- Job: close the rear of a small servo, cover its control board and let the lead out.
- Datum: the seam with the section in front, and the middle of its 23 x 7 mm outline (corners R1). At most 11 mm deep.
- Motor: 7 mm across, axis at x −6.9, ends 6.8 mm behind the seam.
- Locating tower on the front section: 5.96 mm wide, with a round end centred at x 7.35, reaching 3.63 mm past the seam.
- Control board: x −3.1 to 9.7, reaching 7.7 mm past the seam.
- Lead: three 1 mm cores side by side, leaving at the centre of the rear face in a rubber grommet with a 4.6 x 2.6 mm neck, made for a wall of 0.8 mm.
- Four hardened M1 thread-forming screws, at 21 x 5 mm, reach 2.6 mm past the seam and clamp the case.
- Covered wing pocket, no spray. 2,000 a year.

The screws need metal to form a thread in, and the walls beside the board can only be thin, so the case is milled from 6061-T6. Everything but the rear face and the lead's exit is cut from the open side.

A cavity 6 mm wide leaves 0.5 mm walls and takes the tower with 0.04 mm of play. It is 8.7 mm deep in a 9.5 mm case, which gives the 0.8 mm rear wall that the grommet needs and 1 mm behind the board.

The motor is as thick as the case. Its 7.06 mm bore runs 7.1 mm deep and opens through both broad faces in 2.2 mm windows, which take away edges too thin to mill.

The pilot holes are 0.9 mm and 3.5 mm deep, so the screws end 0.9 mm short of the bottom. The 4.4 x 2.4 mm exit squeezes the grommet's neck by 0.2 mm.

CAD program (CadQuery, mm):

```python
"""Bottom case. z = 0 is the servo's shaft face, 13 mm in front of the seam, and the rear is toward -z.
A size whose name ends in _AT is a depth behind the shaft face."""

import cadquery as cq

LENGTH = 23
THICK = 7
CORNER_R = 1
TOP_H = 6.5
MIDDLE_H = 6.5
BOTTOM_H = 9.5
SEAM_AT = TOP_H + MIDDLE_H
REAR_AT = SEAM_AT + BOTTOM_H
EDGE = 0.1  # half the chamfer round the rear face
LEAD_IN = 0.3  # across the corner at the mouth of the motor's bore
SCREW_CLEAR = 1.1
SCREW_SPAN = (LENGTH - 2 * CORNER_R, THICK - 2 * CORNER_R)
PILOT_D = 0.9  # the shop's taps begin at M1.6, so the screws form their own thread, which also locks them
PILOT_DEPTH = 3.5
OUTPUT_X = 7.35
CENTRES = (3.2, 3.35, 3.7, 4)  # steps of the gear train, from the motor's axis to the output's, on which the tower's round end is centred
MOTOR_X = OUTPUT_X - sum(CENTRES)
MOTOR_D = 7
MOTOR_BORE = MOTOR_D + 0.06  # slides over the motor, which is located and glued in the section in front
MOTOR_MOUTH_X = 1.2  # off the bore's axis: its lead-in fades out before the thin walls beside the windows
MOTOR_MOUTH_R = MOTOR_BORE / 2 + LEAD_IN - MOTOR_MOUTH_X
WINDOW_W = 2.2  # in both broad faces
WINDOW_END_AT = 20.1
CAVITY_W = 6
CAVITY_MOUTH = 0.2
CAVITY_AT = REAR_AT - 0.8
EXIT_SLOT = (4.4, 2.4)


def behind(depth, x=0):
    return cq.Workplane("XY", origin=(x, 0, -depth))


def motor_seat():
    """The motor's bore is tangent to both broad faces; the windows take away its feather edges."""
    bore = behind(WINDOW_END_AT, MOTOR_X).circle(MOTOR_BORE / 2).extrude(BOTTOM_H)
    windows = behind(WINDOW_END_AT, MOTOR_X).rect(WINDOW_W, THICK + 1).extrude(BOTTOM_H)
    return bore.union(windows)


case = (
    behind(SEAM_AT)
    .rect(LENGTH, THICK)
    .extrude(-BOTTOM_H)
    .edges("|Z")
    .fillet(CORNER_R)
    .faces("<Z")
    .edges()
    .chamfer(2 * EDGE)
)

cavity = (
    behind(CAVITY_AT, (MOTOR_X + OUTPUT_X) / 2)
    .slot2D(OUTPUT_X - MOTOR_X + CAVITY_W, CAVITY_W)
    .extrude(BOTTOM_H)
)
case = case.cut(cavity)
case = case.newObject(case.faces(">Z").val().innerWires()[0].Edges()).chamfer(CAVITY_MOUTH)

case = case.cut(motor_seat())
motor_mouth = cq.Solid.makeCone(
    MOTOR_MOUTH_R,
    0,
    MOTOR_MOUTH_R,
    cq.Vector(MOTOR_X - MOTOR_MOUTH_X, 0, -SEAM_AT),
    cq.Vector(0, 0, -1),
)
case = case.cut(cq.Workplane(obj=motor_mouth))

case = case.cut(behind(REAR_AT).slot2D(*EXIT_SLOT).extrude(BOTTOM_H))

case = (
    case.copyWorkplane(behind(SEAM_AT))
    .rarray(*SCREW_SPAN, 2, 2)
    .cskHole(PILOT_D, SCREW_CLEAR, 90, depth=PILOT_DEPTH)
)

result = case
```
